Inside the rear drum of a servo motor, a small generator measures speed and three sensors on a circuit board time the motor's phases. One part holds the generator's stator and the board together, and is turned a few degrees to set the timing. z = 0 is the face it rests on.

- Shield: recess 80 mm wide, 1 mm deep. Three clamps press down at z = 3 and reach in to radius 38.3 mm.
- Stator stack: 64 mm outside, bonded in from z = 10 to 20. Each sheet has a round lug, radius 2.4, centred at radius 32 and at 270°; it must clock the stack to the board.
- Winding heads: radius 29.4 mm, 3.5 mm beyond both ends of the stack.
- Board: on spacers at z = 24, three M2.5 screws on a 69.5 mm circle at 90°, 210° and 330°, reaching 5.4 mm in.

3,000 a year.

Turning the part must not shift the stator off centre, so foot and stack seat have to be concentric. I turn both from 6061-T6 tube.

The foot is 79.92 mm across in the 80 mm recess, free to turn but still centred, and 3 mm high for the clamps. Above it the body narrows to 75 mm and passes the clamps with 0.8 mm to spare.

The stack seat is 64.1 mm, which leaves 0.05 mm all round for adhesive. It ends on a shoulder at z = 10. Below that the bore is 61.5 mm, which clears the winding heads by more than 1 mm.

A groove 5 mm wide, open at the top, takes the lugs with 0.1 mm of play on each side. It runs 0.2 mm below the shoulder, so the sheets rest on the shoulder and not on their lugs.

The wall is nearly 5.5 mm thick, enough for the board's M2.5 threads in its end.

CAD program (build123d, mm):

```python
"""Tacho carrier."""

import math
from collections import namedtuple
from build123d import *

Tap = namedtuple("Tap", "d pitch depth drilled sink")
FLANGE_T = 18
HOUSING_L = 214
SHIELD_AT = FLANGE_T + HOUSING_L
BOND = 0.05
DRUM_FLOOR = 9
TACHO_D = 64
TACHO_AT = 250
LUG_GROOVE = 5
LUG_UNDER = 0.2
CARRIER_D, CARRIER_BORE, CARRIER_FOOT_D, CARRIER_FOOT, CARRIER_SUNK, CARRIER_END_AT = 75, 61.5, 80, 3, 1, 264
CARRIER_AT = SHIELD_AT + DRUM_FLOOR - CARRIER_SUNK
BOARD_PCD, BOARD_TURN, BOARD_TAP = 69.5, 90, Tap(2.5, 0.45, 7, 8.5, 0)
HALL_TURNS = (230, 270, 310)


def tan(degrees):
    return math.tan(math.radians(degrees))


def polar(r, degrees):
    return r * math.cos(math.radians(degrees)), r * math.sin(math.radians(degrees))


def circle_of(diameter, count, turn=0):
    return [polar(diameter / 2, turn + k * 360 / count) for k in range(count)]


def bend(before, corner, after):
    """Where a rounded corner begins, its middle, and where it ends."""
    tip = Vector(corner[:2])
    if len(corner) == 2 or not corner[2]:
        return [tip]
    a, b = (Vector(before[:2]) - tip).normalized(), (Vector(after[:2]) - tip).normalized()
    half, radius = a.get_angle(b) / 2, corner[2]
    return [tip + a * radius / tan(half), tip + (a + b).normalized() * radius * (1 / math.sin(math.radians(half)) - 1), tip + b * radius / tan(half)]


def outline(corners, plane=Plane.XY):
    """The face within the corners, each rounded by its own radius."""
    if sum(a[0] * b[1] - b[0] * a[1] for a, b in zip(corners, corners[1:] + corners[:1])) < 0:
        corners = corners[::-1]
    bends = [bend(corners[k - 1], corner, corners[(k + 1) % len(corners)]) for k, corner in enumerate(corners)]
    edges = []
    for this, following in zip(bends, bends[1:] + bends[:1]):
        edges += [Edge.make_three_point_arc(*this)] if len(this) == 3 else []
        edges.append(Edge.make_line(this[-1], following[0]))
    return plane * Face(Wire(edges))


def section(profile):
    return outline(profile, Plane.XZ)


def tapped(tap):
    """A blind tapped hole down from z = 0."""
    r, core = tap.d / 2, (tap.d - tap.pitch) / 2
    mouth = [(tap.sink / 2, 0), (r, r - tap.sink / 2)] if tap.sink else [(r, 0)]
    with BuildPart() as hole:
        revolve(section([(0, 0), *mouth, (r, -tap.depth), (core, -tap.depth), (core, -tap.drilled), (0, -tap.drilled - core / tan(59))]), Axis.Z)
    return hole.part


CARRIER_L, CARRIER_FOOT_R, CARRIER_SEAT_R = CARRIER_END_AT - CARRIER_AT, CARRIER_FOOT_D / 2 - 0.04, TACHO_D / 2 + BOND
CARRIER_OUTSIDE = [(CARRIER_FOOT_R - 0.3, 0), (CARRIER_FOOT_R, 0.3), (CARRIER_FOOT_R, CARRIER_FOOT), (CARRIER_D / 2, CARRIER_FOOT),
    (CARRIER_D / 2, CARRIER_L - 0.3), (CARRIER_D / 2 - 0.3, CARRIER_L)]
CARRIER_INSIDE = [(CARRIER_SEAT_R + 0.3, CARRIER_L), (CARRIER_SEAT_R, CARRIER_L - 0.5), (CARRIER_SEAT_R, TACHO_AT - CARRIER_AT),
    (CARRIER_BORE / 2, TACHO_AT - CARRIER_AT), (CARRIER_BORE / 2, 0)]
TACHO_TURN = HALL_TURNS[1]
LUG_GROOVE_DEPTH = CARRIER_END_AT - TACHO_AT + LUG_UNDER

with BuildPart() as carrier:
    revolve(section(CARRIER_OUTSIDE + CARRIER_INSIDE), Axis.Z)
    with Locations(*[(x, y, CARRIER_L) for x, y in circle_of(BOARD_PCD, 3, BOARD_TURN)]):
        add(tapped(BOARD_TAP), mode=Mode.SUBTRACT)
    with BuildSketch(Plane.XY.offset(CARRIER_L)):
        with PolarLocations(TACHO_D / 2 - LUG_GROOVE / 2, 1, TACHO_TURN):
            SlotCenterToCenter(LUG_GROOVE, LUG_GROOVE)
    extrude(amount=-LUG_GROOVE_DEPTH, mode=Mode.SUBTRACT)

result = carrier.part
```
